The rotating end of a robot wrist, to which a welding torch is bolted. Distances run back from the tool face.

| Neighbour | Interface |
|---|---|
| Torch insulator | pilot Ø39.9, 3 mm deep; six M4 on Ø64 at 0, 60, 120°...; Ø4 dowel on Ø64 at 270° |
| Fixed cap | front face at 8 mm |
| Lip seal | 54 x 62 x 4, from 8 to 12 mm |
| Crossed roller bearing | 50 x 66 x 8, from 16 to 24 mm |
| Drive gear | bore 50.01, slides on from behind; its web is at 35 mm, with six M2.5 screws on Ø45; it must clamp the bearing's inner ring |

A Ø4 gauge pin, 34.5 mm from the axis at 90°, must pass through to the cap to set zero. An 18 mm cable and a thin lead run through the middle. Peak loads are 22 N m of twist and 43 N m of bending, at up to 100 rpm. Grease inside, grit outside. 400 a year.

Everything here shares one axis, so it is a turned part. C45 steel can be induction-hardened where the seal lip rubs; grit would soon groove a soft track.

A 40 mm bore passes the cable and takes the torch's pilot. The journal is Ø50, and 43 N m of bending on that 50/40 tube gives only 6 MPa, so accuracy matters more than strength. The h5 bearing seat and the seal track are ground in one holding, the track without lead, so that it doesn't pump grease out.

A Ø53 shoulder stops the bearing's inner ring, and the next step is Ø54 for the seal. The tube ends 34.9 mm behind the tool face, 0.1 mm short of the gear's web, so the gear's screws squeeze the ring first.

The front disc is Ø76 and 7 mm thick, which leaves 1 mm to the cap. It carries the six M4 threads, the dowel hole and the gauge pin's hole, which falls between two threads.

CAD program (CadQuery, mm):

```python
"""Tool flange. The tool face is at z = 100, and the drive gear (J6_WHEEL) lies below it."""

import cadquery as cq

PITCH = {2.5: 0.45}
ZERO_PIN = 4  # with an axis at zero, a gauge pin passes a reamed hole in each of its two links
FLANGE = 100
NIP = 0.1  # the tube stops this far short of the gear's web, so that the gear clamps the bearing's inner ring
TOOL_FLANGE = [(20, 65 + NIP), (24.6, 65 + NIP), (25, 65.5), (25, 84), (26.5, 84), (27, 85), (27, 93), (38, 93), (38, FLANGE - 0.5), (37.5, FLANGE), (20.5, FLANGE), (20, FLANGE - 0.5)]

result = cq.Workplane("XZ").polyline(TOOL_FLANGE).close().revolve(360, (0, 0), (0, 1))

# tool flange: six M4 and a dowel on 64, bore 40
result = (
    result.copyWorkplane(cq.Workplane("XY", origin=(0, 0, FLANGE)))
    .polarArray(64 / 2, 0, 360, 6)
    .circle(4 / 2)
    .cutBlind(-7)
    .copyWorkplane(cq.Workplane("XY", origin=(0, 0, FLANGE)))
    .pushPoints([(0, -32)])
    .circle(4 / 2)
    .cutBlind(-7)
    .copyWorkplane(cq.Workplane("XY", origin=(0, 0, FLANGE)))
    .pushPoints([(0, 34.5)])
    .circle(ZERO_PIN / 2)
    .cutBlind(-7)
)

# M2.5 threads for the gear's screws, each with its tapping drill running two pitches deeper
for d, depth in [(2.5, 6), (2.1, 6 + 2 * PITCH[2.5])]:
    result = (
        result.copyWorkplane(cq.Workplane("XY", origin=(0, 0, 65)))
        .polarArray(45 / 2, 30, 360, 6)
        .circle(d / 2)
        .cutBlind(depth)
    )
```
